A multicopter's flight electronics stand on top of its flat hub plate and need a removable cover. Heights count from the plate, radii from the hub's axis.
- Fixing: six M3 threads in the plate, evenly spaced at radius 131.
- Satellite receiver and compass: 48 mm across, centred 50 mm off the axis, top at height 62. Both must work through the cover.
- Electronics deck: corners reach radius 90 at height 15. It carries the satellite receiver and floats on four soft gel mounts, each giving 1 mm per newton upwards; some 170 g rest on them.
- Screw heads on the plate reach radius 120 and height 4.
- Two antenna bases outside the cover come in to radius 138.
- Outdoors: sun, light rain and rotor wash.
- 100 a year.

The cover must pass satellite signals and leave the compass alone, which rules out metal. ASA also stands sunlight. At 100 a year, one vacuum-forming tool suits a shallow round shell.

The wall is drawn 2 mm thick, but the sheet thins as it stretches: within the flange the shell has about 1.5 times the area that it covers. A 2 mm sheet would average 1.3 mm there, so the cover is formed from 3 mm sheet, over a male tool that keeps the inside to size. The flange ends at radius 135.5, which takes the six screws at 131 and stays 2.5 mm short of the antenna bases. The lower wall rises from radius 126 to 124.5, clear of the screw heads inside and sloped about 5° to leave the tool.

Above it the shell steps in over a shoulder to a flat top 66 mm high. That leaves 2 mm over the satellite receiver, the tightest place. On its soft mounts the receiver, which stands off centre, moves about 0.5 mm for each g, so the gap takes up about 4 g; a harder landing can knock it against the shell. The flat top must therefore rise by 4 mm, to 70: the gap of 6 mm then takes up about 12 g, and the 3 mm sheet still averages 1.9 mm. All bends are rounded, so that the sheet can follow them. Six 3.4 mm holes are drilled after forming.

The part in FreeCAD (millimetres):

```python
"""Dome."""

import math
import FreeCAD as App
import Part
from FreeCAD import Vector

CLEAR = {2.5: 2.9, 3: 3.4, 4: 4.5, 5: 5.5}
Y, Z = Vector(0, 1, 0), Vector(0, 0, 1)
DOME_T, DOME_FLANGE_R, DOME_SCREW_R = 2, 135.5, 131
DOME_LINE = [(126, 2), (124.5, 20), (108, 32), (84, 66), (0, 66)]
DOME_BLENDS = [1.5, 4, 12, 10]


def polar(r, angle):
    return r * math.cos(math.radians(angle)), r * math.sin(math.radians(angle))


def ring_of(r, count, first=0):
    return [polar(r, first + 360 * k / count) for k in range(count)]


def through(spots, d, t):
    return [Part.makeCylinder(d / 2, t, Vector(x, y, 0)) for x, y in spots]


def blended(line, radii):
    """Edges along the line, with an arc at each inner corner."""
    edges = []
    start = line[0]
    for a, p, b, radius in zip(line, line[1:], line[2:], radii):
        u, v = (a - p).normalize(), (b - p).normalize()
        half = u.getAngle(v) / 2
        reach = radius / math.tan(half)
        middle = p + (u + v).normalize() * (radius / math.sin(half) - radius)
        edges.append(Part.makeLine(start, p + u * reach))
        edges.append(Part.Arc(p + u * reach, middle, p + v * reach).toShape())
        start = p + v * reach
    edges.append(Part.makeLine(start, line[-1]))
    return edges


def dome_line(inset=0):
    """The dome's half outline: its outside, or its inside if the wall is given."""
    line = [Vector(r, 0, z) for r, z in [(DOME_FLANGE_R, DOME_T), *DOME_LINE]]
    normals = [(b - a).normalize().cross(Y) for a, b in zip(line, line[1:])]
    shifts = [normals[0]]
    shifts += [(a + b) * (1 / (1 + a.dot(b))) for a, b in zip(normals, normals[1:])]
    shifts.append(normals[-1])
    line = [p + shift * inset for p, shift in zip(line, shifts)]
    radii = [radius + hollow * inset for radius, hollow in zip(DOME_BLENDS, (1, -1, 1, -1))]
    return blended(line, radii)


DOME_HOLES = through(ring_of(DOME_SCREW_R, 6), CLEAR[3], DOME_T)

top = DOME_LINE[-1][1]
edges = dome_line() + dome_line(DOME_T)
edges.append(Part.makeLine(Vector(DOME_FLANGE_R, 0, 0), Vector(DOME_FLANGE_R, 0, DOME_T)))
edges.append(Part.makeLine(Vector(0, 0, top - DOME_T), Vector(0, 0, top)))
section = Part.Face(Part.Wire(Part.sortEdges(edges)[0]))

dome = section.revolve(Vector(0, 0, 0), Z, 360)
dome = dome.cut(DOME_HOLES)

result = dome
Part.show(result)
```
